Backbone and floor of a floating six-rotor drone's dry body; 100 a year. Datum: arms' centre at ground level, nose toward −y.
- Lid: corners (±83, −130), (±83, 82), (±56.5, 135.5); joint z 53, seal z 66. M3 at (±52, −118.6), (±77.6, −118.6/33/60), (±34, 130.1).
- Gimbal recess: 6 deep in the nose, above z 49.
- Arms: 51 diameter, z 34.5, from r 73, at ±50°, ±90°, ±147°. M3 at r 50, ±10.5 sideways, z 51. M14 glands at r 61. Lift 9.5 N each at r 460.
- Air manifold: top z 32, M3 at r 17, ±27° and ±118.5°; 10 mm valves at r 42 on each arm's line and at (0, 77), 7.7 mm fill valve held at (0, −62), all z 26.
- Belly plate: top z 13, ties the arms' roots together below the manifold; held by the M3 at ±118.5°.
- Heat plate: 96 x 36 at (0, −90), z 43.1. M3 at (±52.5, −90), (±18, −112.5/−67.5).
- Board: z 74, M3 at (±52, −103/−72), (±17, −48.5).
- Battery: 46 x 158, 0.65 kg, y 43, z 61.5. Strap 20 wide at y 24.
- Ports: M12 (±65, −103.5), M6 (0, −24).
- Payload: 0.4 kg, M3 on 30.5 square, (0, 110).

So many mounts at different heights, with a watertight wall between them, suit laser sintering in PA12. It needs no mould at 100 a year. Epoxy paint closes the pores.

Walls are 1.6 mm. The middle of the floor rises to z 51, which leaves an open bay for valves and arm roots outside the dry room. Pads 8.5 mm thick above that bay take blind inserts for the arm screws, so no screw opens a leak.

The rim carries a groove 3.6 mm wide and 2 mm deep for a 3 mm sponge cord. The seal line passes inside every lid screw. Those holes are 3.9 mm for M3, because two sintered shells may differ by 0.8 mm over their length.

The heat plate lies on a raised rim with its own cord groove, over a window for its fins. Hexagonal pockets keep glands and panel nuts from turning. Two ribs carry the battery between stops. The ribs have one pair of windows, y 95 to 121, which clears the bay. A second pair further forward, y 61 to 87, would cut on through the bay's roof and side wall. That would leave a hole of about 7 x 11 mm in the roof on each side, and let water into the dry room. Forks below hold the valves.

CAD program (CadQuery, mm):

```python
"""Tray."""

import math
import cadquery as cq

LEFT_ARMS = (50, 90, 147)
ARMS = (*LEFT_ARMS, *(-a for a in reversed(LEFT_ARMS)))
AXIS_Z = 34.5
TUBE_R = 25.5
ROOT_R = 73
LUG_Y = 10.5
LUG_SCREW_R = 50
AIR_Z = 26
NOSE_Y, KNEE_Y, TAIL_Y, HALF_W, TAIL_HALF_W = -130, 82, 135.5, 83, 56.5
FLOOR_Z = 40
SEAM_Z = 53
SHOULDER_Z = 70
SEAM_GAP = 0.3
SIDE_LEAN = 20.5
TAIL_LEAN = 13
WALL = 1.6
LEAD_IN, RIM_EDGE = 0.8, 0.5  # the first widens the forks' mouths, the last is the rim's chamfer
RECESS_D, RECESS_LOW, RECESS_HIGH = 6, (70.5, 49), (54, 108.5)  # depth; half width and height of its two ends
TUNNEL_R = TUBE_R + 1
BAY_HALF, BAY_Z, PAD_Z = 25.8, 51, 59.5  # open bay under the pod and the pads above it
SEAL_Z = 66
GROOVE_W = 3.6
GROOVE_D = 2
RIM_HALF = 2.8
RIM_T = 3.2
BOSS_D = 8
BOSS_INSET = 5.4
INSERT_D = 4
INSERT_HOLE_L = 7.5
LID_SCREW_Z = 49
LID_HOLE, LID_CBORE = 3.9, 6.5  # wide hole and DIN 974 counterbore: the two sintered shells may differ by 0.8 from nose to tail
LID_SCREWS = [(s * x, y) for s in (1, -1) for x, y in (
    (52, NOSE_Y + RECESS_D + BOSS_INSET), (HALF_W - BOSS_INSET, NOSE_Y + RECESS_D + BOSS_INSET),
    (HALF_W - BOSS_INSET, 33), (HALF_W - BOSS_INSET, 60), (34, TAIL_Y - BOSS_INSET))]  # from below
GLAND_R = 61
GLAND_THREAD = 14
GLAND_HEAD = 3
GLAND_FLATS = 18
GLAND_SEAT_Z = 63  # above the arm's tunnel, so that a socket spanner takes the whole nut
BREATHER_AT = (0, -24)
BREATHER_THREAD = 6
O_RING_SEAT = (2, 1.1)
SWITCH_AT, CHARGE_AT = (65, -103.5), (-65, -103.5)  # under the nose's corners, with 38 of room for a finger and an angled plug
PANEL_THREAD = 12
PANEL_NUT = (14, 2.5)
PORT_L = 3
PORT_PLAY = 0.3
PAYLOAD_Y, PAYLOAD_HOLES = 110, 30.5  # four M3 on the 30.5 mm square under the tail
MANIFOLD_H = 12
MANIFOLD_SCREW_R = 17
MANIFOLD_Z = AIR_Z - MANIFOLD_H / 2
MANIFOLD_SCREW_ANGLES, BELLY_SCREW_ANGLES = (27, -27), (118.5, -118.5)
VALVE_W = 10
FORK_R, FORK, FORK_PLAY = 42, (2.5, 2.5), 0.2  # forks under the tray hold the swivelling valves knob down
FILL_D = 7.7
FILL_FORK_R = 62
DUMP_ANGLE, DUMP_PIPE_L = 180, 35  # a seventh valve behind the belly lets the air out; it is reached from the tail
TAPS = [*[(a, 0) for a in ARMS], (DUMP_ANGLE, DUMP_PIPE_L)]  # angle, and distance from the manifold
HEAT_PLATE = (96, 36, 1.5)
HEAT_PLATE_Y = -90
HEAT_PLATE_CORNER = 8
HEAT_LAP = 5
HEAT_GROOVE = (2.6, 1.3)
HEAT_RIM_H = 1.5
HEAT_EARS = [(52.5, 0), (18, -22.5)]
HEAT_TONGUE_SCREW = (18, 22.5)
HEAT_SCREWS = [(s * x, y) for s in (1, -1) for x, y in (*HEAT_EARS, HEAT_TONGUE_SCREW)]
HEAT_Z = FLOOR_Z + WALL + HEAT_RIM_H
SHORT_INSERT_HOLE_L = 5.5
BOARD_Z = 74
POSTS = [(x, y) for x in (52, -52) for y in (-103, -72)]
PLUG_POSTS = [(17, -48.5), (-17, -48.5)]  # they take the push on the main plug
BATTERY, BATTERY_Y, BATTERY_PAD_T, RIB_X, RIB_T = (46, 158, 46), 43, 2, 14, 2
RIB_WINDOW, RIB_WINDOW_Y = (26, 11), 108  # behind the bay, whose roof and side wall it would open further forward
STRAP_Y, STRAP_W, STRAP_T, BRIDGE_T = 24, 20, 1.2, 5
STOP, STOP_PLAY, SIDE_STOP_YS = (7, 4), 0.8, (-18, 100)
BATTERY_Z = PAD_Z + BATTERY_PAD_T


def tan(degrees):
    return math.tan(math.radians(degrees))


def polar(r, angle, side=0):
    """The point r along the line at that angle from the nose, and side to its left."""
    s, c = math.sin(math.radians(angle)), math.cos(math.radians(angle))
    return r * s + side * c, -r * c + side * s


def level(z):
    return cq.Workplane("XY", origin=(0, 0, z))


def across(angle, r, z=AXIS_Z):
    """The plane across an arm at r, looking outward, with its y up."""
    return cq.Workplane(cq.Plane((*polar(r, angle), z), (*polar(0, angle, 1), 0), (*polar(1, angle), 0)))


LUG_SCREWS = [polar(LUG_SCREW_R, a, s * LUG_Y) for a in ARMS for s in (1, -1)]
GLANDS = [polar(GLAND_R, a) for a in ARMS]
GLAND_Z = BAY_Z + PORT_PLAY + GLAND_HEAD
MANIFOLD_SCREWS = [polar(MANIFOLD_SCREW_R, a) for a in MANIFOLD_SCREW_ANGLES]
BELLY_SCREWS = [polar(MANIFOLD_SCREW_R, a) for a in BELLY_SCREW_ANGLES]
PAYLOAD_SCREWS = [(x * PAYLOAD_HOLES / 2, PAYLOAD_Y + y * PAYLOAD_HOLES / 2) for x in (1, -1) for y in (1, -1)]
TRAY_PORTS = [*[(at, GLAND_Z, GLAND_THREAD, GLAND_SEAT_Z - GLAND_Z) for at in GLANDS], (BREATHER_AT, BAY_Z, BREATHER_THREAD, PORT_L),
              *[(at, FLOOR_Z, PANEL_THREAD, PORT_L) for at in (SWITCH_AT, CHARGE_AT)]]  # place, seat, thread, length
FORKS = [*[(a, FORK_R + more, VALVE_W, FLOOR_Z if more else BAY_Z) for a, more in TAPS], (0, FILL_FORK_R, FILL_D, FLOOR_Z)]  # angle, place, what it holds, root


def pod_outline(inset=0, z=SHOULDER_Z, nose=NOSE_Y):
    """The pod's six corners at height z."""
    rise, cut = z - SHOULDER_Z, (HALF_W - TAIL_HALF_W) / (TAIL_Y - KNEE_Y)
    half, tail = HALF_W - inset - rise * tan(SIDE_LEAN), TAIL_Y - inset - rise * tan(TAIL_LEAN)
    knee = KNEE_Y - inset * math.tan(math.atan(cut) / 2)
    left = [(half, nose + inset), (half, knee), (half - (tail - knee) * cut, tail)]
    return left + [(-x, y) for x, y in reversed(left)]


def star_outline(half, reach):
    """Six spokes of that half width, one along each arm."""
    points = []
    for a, b in zip(ARMS, (*ARMS[1:], ARMS[0])):
        gap = (b - a) % 360
        points += [polar(reach, a, -half), polar(reach, a, half)] if half / tan(gap / 2) < reach else [polar(reach, a, -half)]
        points.append(polar(half / math.sin(math.radians(gap / 2)), a + gap / 2))
    return points


def seal_face(grow):
    """What the lid seal encloses: it follows the wall and passes inside each screw."""
    corners = pod_outline(WALL + SEAM_GAP + RIM_HALF, nose=NOSE_Y + RECESS_D)
    line = (
        cq.Sketch()
        .polygon([*corners, corners[0]])
        .push(LID_SCREWS)
        .circle(BOSS_D / 2 + SEAM_GAP + RIM_HALF, mode="s")
        .reset()
        .clean()
        .vertices()
        .fillet(RIM_HALF + 1.5)
        .reset()
    )
    return cq.Sketch().face(line.wires().val().offset2D(grow)[0])


def seal_prism(grow, z0, z1):
    return level(z0).placeSketch(seal_face(grow)).extrude(z1 - z0)


def nose_recess(grow=0):
    (x0, z0), (x1, z1) = RECESS_LOW, RECESS_HIGH
    return (
        cq.Workplane("XZ", origin=(0, NOSE_Y, 0))
        .polyline([(x0 + grow, z0), (x1 + grow, z1 + grow), (-x1 - grow, z1 + grow), (-x0 - grow, z0)])
        .close()
        .extrude(-RECESS_D - grow)
    )


def tunnels(radius, start):
    tubes = cq.Workplane()
    for a in ARMS:
        tubes = tubes.union(across(a, start).circle(radius).extrude(TAIL_Y))
    return tubes


def heat_ring(inset):
    """The heat plate's edge without its ears, moved in by inset."""
    return (
        cq.Sketch()
        .push([(0, HEAT_PLATE_Y)])
        .rect(HEAT_PLATE[0] - 2 * inset, HEAT_PLATE[1] - 2 * inset)
        .reset()
        .vertices()
        .fillet(HEAT_PLATE_CORNER - inset)
        .reset()
    )


def pegs(points, z, d, height):
    """Upright cylinders of diameter d from z; a negative height goes down."""
    return level(z).pushPoints(points).circle(d / 2).extrude(height)


floor = FLOOR_Z + WALL
end, side = [(size + STOP[1]) / 2 + STOP_PLAY for size in (BATTERY[1], BATTERY[0])]

# the dry room and all in it
room = (
    seal_prism(RIM_HALF - WALL, floor, SEAL_Z - RIM_T)
    .union(
        level(floor).polyline(pod_outline(WALL)).close().extrude(SEAM_Z - WALL - floor)
        .cut(pegs(LID_SCREWS, floor, LID_CBORE + 2 * WALL, SEAM_Z - WALL - floor))
    )
    .cut(nose_recess(WALL).translate((0, 0, -WALL)))
    .cut(tunnels(TUNNEL_R + WALL, ROOT_R - WALL))
    .cut(level(FLOOR_Z).polyline(star_outline(BAY_HALF + WALL, ROOT_R + WALL)).close().extrude(BAY_Z + WALL - FLOOR_Z))
)

rim = seal_prism(RIM_HALF, SEAM_Z, SEAL_Z).faces(">Z").edges().chamfer(RIM_EDGE)

tray = (
    level(FLOOR_Z).polyline(pod_outline()).close().extrude(SEAM_Z - FLOOR_Z)
    .faces("<Z").edges().chamfer(0.8)
    .union(rim)
    .cut(room)
    .cut(seal_prism(-RIM_HALF, SEAL_Z - RIM_T, SEAL_Z))
    .cut(seal_prism(GROOVE_W / 2, SEAL_Z - GROOVE_D, SEAL_Z).cut(seal_prism(-GROOVE_W / 2, SEAL_Z - GROOVE_D, SEAL_Z)))
)

# pads for the arm screws and the cable glands
tray = (
    tray.union(pegs(LUG_SCREWS, BAY_Z, BOSS_D, PAD_Z - BAY_Z))
    .union(pegs(GLANDS, BAY_Z, GLAND_FLATS + 2 * 2.9, GLAND_Z + WALL - BAY_Z))
    .union(pegs(GLANDS, BAY_Z, GLAND_FLATS + 2 * WALL, GLAND_SEAT_Z - BAY_Z))
)

# battery bed
tray = (
    tray.union(
        level(floor).pushPoints([(RIB_X, BATTERY_Y), (-RIB_X, BATTERY_Y)])
        .rect(RIB_T, BATTERY[1] + 2 * RIB_T).extrude(PAD_Z - floor)
    )
    .union(
        level(floor).pushPoints([(RIB_X, STRAP_Y), (-RIB_X, STRAP_Y)])
        .rect(BRIDGE_T, STRAP_W + 10).extrude(PAD_Z - floor)
    )
    .cut(
        cq.Workplane("YZ").center(RIB_WINDOW_Y, (floor + PAD_Z) / 2)
        .slot2D(*RIB_WINDOW).extrude(RIB_X + RIB_T, both=True)
    )
)

# battery stops
tray = (
    tray.union(
        level(floor).pushPoints([(x, BATTERY_Y + y) for x in (RIB_X, -RIB_X) for y in (end, -end)])
        .rect(*STOP).extrude(BATTERY_Z + 6 - floor)
    )
    .union(
        level(floor).pushPoints([(x, y) for x in (side, -side) for y in SIDE_STOP_YS])
        .rect(STOP[1], STOP[0]).extrude(BATTERY_Z + 9 - floor)
    )
    .cut(
        cq.Workplane("XY", origin=(0, STRAP_Y, PAD_Z - 4))
        .box(2 * RIB_X + BRIDGE_T, STRAP_W + 1.5, STRAP_T + 0.6)
    )
)

tray = (
    tray.union(pegs(POSTS + PLUG_POSTS, floor, BOSS_D - 0.6, BOARD_Z - floor))
    .union(pegs([SWITCH_AT, CHARGE_AT], FLOOR_Z, PANEL_THREAD + 7.2, PORT_L + PANEL_NUT[1]))
    # pockets that keep their nuts from turning
    .cut(
        level(FLOOR_Z + PORT_L).pushPoints([SWITCH_AT, CHARGE_AT])
        .polygon(6, (PANEL_NUT[0] + PORT_PLAY) / math.cos(math.radians(30))).extrude(PANEL_NUT[1])
    )
    .union(pegs(PAYLOAD_SCREWS, FLOOR_Z, BOSS_D, INSERT_HOLE_L + WALL))
    .cut(pegs(PAYLOAD_SCREWS, FLOOR_Z, INSERT_D, INSERT_HOLE_L))
    .union(pegs([BREATHER_AT], BAY_Z, BREATHER_THREAD + 7.2, PORT_L))
    .cut(nose_recess())
    .cut(tunnels(TUNNEL_R, ROOT_R))
    .cut(level(FLOOR_Z).polyline(star_outline(BAY_HALF, ROOT_R)).close().extrude(BAY_Z - FLOOR_Z))
    .union(pegs(MANIFOLD_SCREWS + BELLY_SCREWS, MANIFOLD_Z + MANIFOLD_H, BOSS_D, BAY_Z - MANIFOLD_Z - MANIFOLD_H))
    .cut(pegs(MANIFOLD_SCREWS + BELLY_SCREWS, MANIFOLD_Z + MANIFOLD_H, INSERT_D, INSERT_HOLE_L))
)

for angle, r, size, root in FORKS:
    half, inner = size / 2, size / 2 + FORK_PLAY
    right = [
        (half, root - AIR_Z + half),
        (half, size + FORK[0]),
        (half + FORK[0], size + FORK[0]),
        (half + FORK[0], 0),
        (inner + LEAD_IN, 0),
        (inner, LEAD_IN * tan(60)),
        (inner, size + FORK_PLAY),
    ]
    outline = right + [(-x, y) for x, y in reversed(right)]
    tray = tray.union(across(angle, r, AIR_Z - half).polyline(outline).close().extrude(FORK[1]))

tray = (
    tray.cut(pegs(LUG_SCREWS, BAY_Z, INSERT_D, PAD_Z - BAY_Z - 1.2))
    .cut(pegs(POSTS + PLUG_POSTS, BOARD_Z, INSERT_D, -INSERT_HOLE_L))
    .cut(pegs(LID_SCREWS, FLOOR_Z, LID_CBORE, LID_SCREW_Z - FLOOR_Z))
    .cut(pegs(LID_SCREWS, FLOOR_Z, LID_HOLE, SEAM_Z - FLOOR_Z))
)

for at, z, d, depth in TRAY_PORTS:
    tray = tray.cut(pegs([at], z, d + PORT_PLAY, depth)).cut(pegs([at], z, d + 2 * O_RING_SEAT[0], O_RING_SEAT[1]))

# pockets that keep the glands from turning
for at, a in zip(GLANDS, ARMS):
    tray = tray.cut(
        level(BAY_Z).polygon(6, (GLAND_FLATS + PORT_PLAY) / math.cos(math.radians(30))).extrude(GLAND_Z - BAY_Z)
        .rotate((0, 0, 0), (0, 0, 1), a + 30)
        .translate((*at, 0))
    )

# the heat plate's rim, with its groove and blind bosses, and the window for its fins
heat_screws = [(x, y + HEAT_PLATE_Y) for x, y in HEAT_SCREWS]
tray = (
    tray.union(level(floor).placeSketch(heat_ring(0)).extrude(HEAT_RIM_H))
    .union(pegs(heat_screws, HEAT_Z, BOSS_D, -SHORT_INSERT_HOLE_L - WALL))
    .cut(pegs(heat_screws, HEAT_Z, INSERT_D, -SHORT_INSERT_HOLE_L))
    .cut(
        level(HEAT_Z).placeSketch(heat_ring((HEAT_LAP - HEAT_GROOVE[0]) / 2)).extrude(-HEAT_GROOVE[1])
        .cut(level(HEAT_Z).placeSketch(heat_ring((HEAT_LAP + HEAT_GROOVE[0]) / 2)).extrude(-HEAT_GROOVE[1]))
    )
    .cut(level(HEAT_Z).placeSketch(heat_ring(HEAT_LAP)).extrude(FLOOR_Z - HEAT_Z))
)

result = tray
```
